One housing has to carry two belt drives and a screw nut above a robot's outer arm. Datum: tool-shaft axis and the housing's foot; x runs back from the axis, mm.

- Arm below: M6 screws from underneath at (25, ±49) and (197, ±54); 5 mm pins at (105, ±54).
- Screw nut, on the axis: body 56, flange 72 seated at 101 high, six M4 on 64. It must float slightly to find the shaft's axis. Force 750 N. Its pulley, 53 across, is already under it when it goes in from above.
- Spline nut, on the axis in the arm below: flange 72, screw heads to 11 high, and on top a pulley 62 across. The housing stands over them.
- Lift motor's sliding plate: seat at 74, x 84.6; M4 at ±19 by ±37.5. Pulley 37 across, hanging below.
- Roll drive's sliding plate: seat at 38, x 174.7; M4 at ±16 by ±34. Pulley 43 across, hanging below.
- Belts: at 14.5 to 29.5 and 50.5 to 59.5 high. Both must be reachable for fitting and tension checks.
- Two panel posts, M4 from below, on the roll seat at (137, ±40).

Stay within 65 either side. Indoors; 600 yearly.

Three seats at rising heights, with belts running beneath them, suggest a stepped hollow housing. It is sand cast in A356, standing on its open foot over one core. The walls are 4 mm thick and drafted by 1.5 to 2°.

The two motor decks are 6 mm thick. The nut's tower is 16 mm thick, which gives its M4 threads 10.5 mm of depth and spreads the 750 N. The tower's bore is 56.4 mm, so the 56 mm nut can shift by 0.2 mm each way before its screws are tightened.

Openings of 56 × 50 and 64 × 60 mm in the decks let the pulleys hang through and slide. The core also leaves a 54 × 52 mm window in each side, for plucking the belts, and a 40 × 52 mm window in front, for guiding the lower belt on.

Lugs 16 mm across and 20 mm high take the arm's screws and pins.

CAD program (build123d, mm):

```python
"""Drive bracket. Here the tool shaft's axis is at x = 275 and the foot at z = 32; x runs forward, against the brief's."""

import math
from build123d import *

OUTER_LINK = 275
LEAD_IN = 0.5
PITCH = {3: 0.5, 4: 0.7, 5: 0.8, 6: 1, 8: 1.25, 10: 1.5, 12: 1.75}
CLEAR = {3: 3.4, 4: 4.5, 5: 5.5, 6: 6.6, 8: 9}
CAST_WALL = 4
DRAFT = 1.5
COVE = 2.5
THREAD_L = dict(plate=12, flange=11.5, motor=10, cap=8, nut=10.5, boss=8, bracket=12, post=12, shaft=16)  # by what is screwed on
PAD_Z = 32
NUT_D = 56
NUT_PCD = 64
NUT_SCREWS = 6
BRACKET_REAR, BRACKET_SHOULDER, BRACKET_HALF, BRACKET_NOSE_R, BRACKET_CORNER = 62, 215, 52, 43, 12
ROLL_DECK, LIFT_DECK, TOWER, BRACKET_DECK_T, TOWER_T = 70, 106, 133, 6, 16
TOWER_SEAT_D = NUT_D + 0.4  # the screw nut finds the spline nut's axis before its screws are tightened
LIFT_STEP_X, TOWER_X = 149, 235
BRACKET_SCREWS = [(x, s * y) for x, y in ((78, 54), (250, 49)) for s in (-1, 1)]
BRACKET_DOWELS = [(170, -54), (170, 54)]
DOWEL_D = 5
DOWEL_DEPTH = 10
LUG_D = 16
LUG_H = 20
ROLL_WINDOW, LIFT_WINDOW, WINDOW_CORNER = (56, 50), (64, 60), 7
BELT_WINDOW, BELT_WINDOW_AT = (54, 52), (210, 68)  # in both sides, over the middle of both belts' spans
FRONT_WINDOW, FRONT_WINDOW_Z = (40, 52), 68  # before both nuts' pulleys, to guide the roll belt on
ROLL_PLATE, LIFT_PLATE = dict(size=(50, 84), slots=(16, 34)), dict(size=(66, 90), slots=(19, 37.5))
BELT_PITCH = 5
ROLL_BELT = dict(length=500, width=15, z=46.5, big=36, small=24)
LIFT_BELT = dict(length=295, width=9, z=82.5, big=30, small=20)
POST_AT = [(138, -40), (138, 40)]
STAND, HANG = (Align.CENTER, Align.CENTER, Align.MIN), (Align.CENTER, Align.CENTER, Align.MAX)
FLIP = Rot(180, 0, 0)
NOSE = (OUTER_LINK, 0)


def polar(r, angle, centre=(0, 0)):
    return centre[0] + r * math.cos(math.radians(angle)), centre[1] + r * math.sin(math.radians(angle))


def ring(count, pcd, start=0, centre=(0, 0)):
    return [polar(pcd / 2, start + k * 360 / count, centre) for k in range(count)]


def corners(half_x, half_y, centre=(0, 0)):
    return [(centre[0] + i * half_x, centre[1] + j * half_y) for i in (-1, 1) for j in (-1, 1)]


def pitch_radius(teeth):
    return teeth * BELT_PITCH / (2 * math.pi)


def centres(belt):
    """The distance of the two pulleys at which the belt is taut."""
    big, small = pitch_radius(belt["big"]), pitch_radius(belt["small"])
    free = belt["length"] - math.pi * (big + small)
    return (free + math.sqrt(free ** 2 - 8 * (big - small) ** 2)) / 4


ROLL_X, LIFT_X = OUTER_LINK - centres(ROLL_BELT), OUTER_LINK - centres(LIFT_BELT)
ROLL_SLOTS, LIFT_SLOTS = corners(*ROLL_PLATE["slots"], (ROLL_X, 0)), corners(*LIFT_PLATE["slots"], (LIFT_X, 0))


def over(points, z):
    return [Location((x, y, z)) for x, y in points]


def under(points, z):
    return [Location((x, y, z)) * FLIP for x, y in points]


def sink(places, d, depth):
    with Locations(*places):
        Cylinder(d / 2, depth, align=HANG, mode=Mode.SUBTRACT)


def tap(places, m, depth):
    """Threads at their major diameter, the core hole three pitches deeper."""
    sink(places, m, depth)
    sink(places, m - PITCH[m], depth + 3 * PITCH[m])


def seat(places, d, depth):
    """A pilot bore with its lead-in."""
    sink(places, d, depth)
    with Locations(*places):
        Cone(d / 2, d / 2 + LEAD_IN, LEAD_IN, align=HANG, mode=Mode.SUBTRACT)


def eased(points):
    """An outline's corners, each cut back by its third number if it has one."""
    out = []
    for before, p, after in zip([points[-1], *points], points, [*points[1:], points[0]]):
        for other in (before, after) if len(p) == 3 else ():
            f = p[2] / math.dist(p[:2], other[:2])
            out.append((p[0] + (other[0] - p[0]) * f, p[1] + (other[1] - p[1]) * f))
        out += [p] if len(p) == 2 else []
    return out


def profile(points, plane=Plane.XZ):
    with BuildSketch(plane) as sketch:
        with BuildLine():
            Polyline(*eased(points), close=True)
        make_face()
    return sketch.sketch


def bracket_plan(inset, z):
    half = [(BRACKET_REAR + inset, BRACKET_HALF - inset), (BRACKET_SHOULDER, BRACKET_HALF - inset)]
    r, (x, y) = BRACKET_NOSE_R - inset, half[1]
    angle = math.degrees(math.atan2(y, x - OUTER_LINK) - math.acos(r / math.dist(half[1], NOSE)))
    half.append(polar(r, angle, NOSE))
    with BuildSketch(Plane.XY.offset(z)) as plan:
        with BuildLine():
            outline = Polyline(*half[::-1], *[(u, -v) for u, v in half])
            ThreePointArc(outline @ 1, (OUTER_LINK + r, 0), outline @ 0)
        make_face()
        fillet(plan.vertices().group_by(Axis.X)[0], BRACKET_CORNER - inset)
        fillet([v for v in plan.vertices() if abs(v.X - BRACKET_SHOULDER) < 0.01], 60 - inset)
    return plan.sketch


def stairs(inset, stock):
    """What lies above the bracket's three decks, seen from the side."""
    lean = math.tan(math.radians(2))
    roll, lift, tower = (z + stock - (t if inset else 0) for z, t in ((ROLL_DECK, BRACKET_DECK_T), (LIFT_DECK, BRACKET_DECK_T), (TOWER, TOWER_T)))
    return profile([(0, roll), (LIFT_STEP_X + inset, roll), (LIFT_STEP_X + inset + (lift - roll) * lean, lift), (TOWER_X + inset, lift),
                    (TOWER_X + inset + (tower - lift) * lean, tower), (2 * OUTER_LINK, tower), (2 * OUTER_LINK, 2 * TOWER), (0, 2 * TOWER)])


def drive_bracket_body(stock=0):
    """Three steps: the roll drive's deck, the lift motor's deck and the screw nut's tower."""
    foot, lean = PAD_Z - stock, math.tan(math.radians(DRAFT))
    with BuildPart() as body:
        extrude(bracket_plan(-stock * lean, foot), TOWER + 5 - foot, taper=DRAFT)
        extrude(stairs(0, stock), 2 * BRACKET_HALF, both=True, mode=Mode.SUBTRACT)
    return body.part


def drive_bracket_lugs(stock=0):
    lean = math.tan(math.radians(DRAFT))
    with BuildPart() as lugs:
        with Locations(*over(BRACKET_SCREWS + BRACKET_DOWELS, PAD_Z - stock)):
            Cone(LUG_D / 2 + stock * lean, LUG_D / 2 - LUG_H * lean, LUG_H + stock, align=STAND)
    return lugs.part


def drive_bracket_room(stock=0):
    foot = PAD_Z - stock
    with BuildPart() as room:
        extrude(bracket_plan(CAST_WALL - stock * math.tan(math.radians(DRAFT)), foot), TOWER - foot, taper=DRAFT)
        extrude(stairs(CAST_WALL, 0), 2 * BRACKET_HALF, both=True, mode=Mode.SUBTRACT)
        fillet([e for face in room.faces().filter_by(Plane.XY) if face.center().Z > PAD_Z for e in face.edges()], COVE)
        add(drive_bracket_lugs(stock), mode=Mode.SUBTRACT)
    return room.part


def belt_windows():
    with BuildPart() as windows:
        with BuildSketch(Plane.XZ):
            with Locations(BELT_WINDOW_AT):
                RectangleRounded(*BELT_WINDOW, WINDOW_CORNER)
        extrude(amount=BRACKET_HALF + 1, both=True)
        with BuildSketch(Plane.YZ.offset(OUTER_LINK)):
            with Locations((0, FRONT_WINDOW_Z)):
                RectangleRounded(*FRONT_WINDOW, WINDOW_CORNER)
        extrude(amount=BRACKET_NOSE_R + 1)
    return windows.part


with BuildPart() as bracket:
    add(drive_bracket_body())
    add(drive_bracket_lugs())
    add(drive_bracket_room(), mode=Mode.SUBTRACT)
    add(belt_windows(), mode=Mode.SUBTRACT)
    for x, z, size in ((ROLL_X, ROLL_DECK, ROLL_WINDOW), (LIFT_X, LIFT_DECK, LIFT_WINDOW)):
        with BuildSketch(Plane.XY.offset(z)):
            with Locations((x, 0)):
                RectangleRounded(*size, WINDOW_CORNER)
        extrude(amount=-BRACKET_DECK_T, mode=Mode.SUBTRACT)
    sink(over(ROLL_SLOTS, ROLL_DECK) + over(LIFT_SLOTS, LIFT_DECK), 4, BRACKET_DECK_T)
    sink(over(POST_AT, ROLL_DECK), CLEAR[4], BRACKET_DECK_T)
    seat(over([NOSE], TOWER), TOWER_SEAT_D, TOWER_T)
    tap(over(ring(NUT_SCREWS, NUT_PCD, 0, NOSE), TOWER), 4, THREAD_L["nut"])
    tap(under(BRACKET_SCREWS, PAD_Z), 6, THREAD_L["bracket"])
    sink(under(BRACKET_DOWELS, PAD_Z), DOWEL_D, DOWEL_DEPTH)

result = bracket.part
```
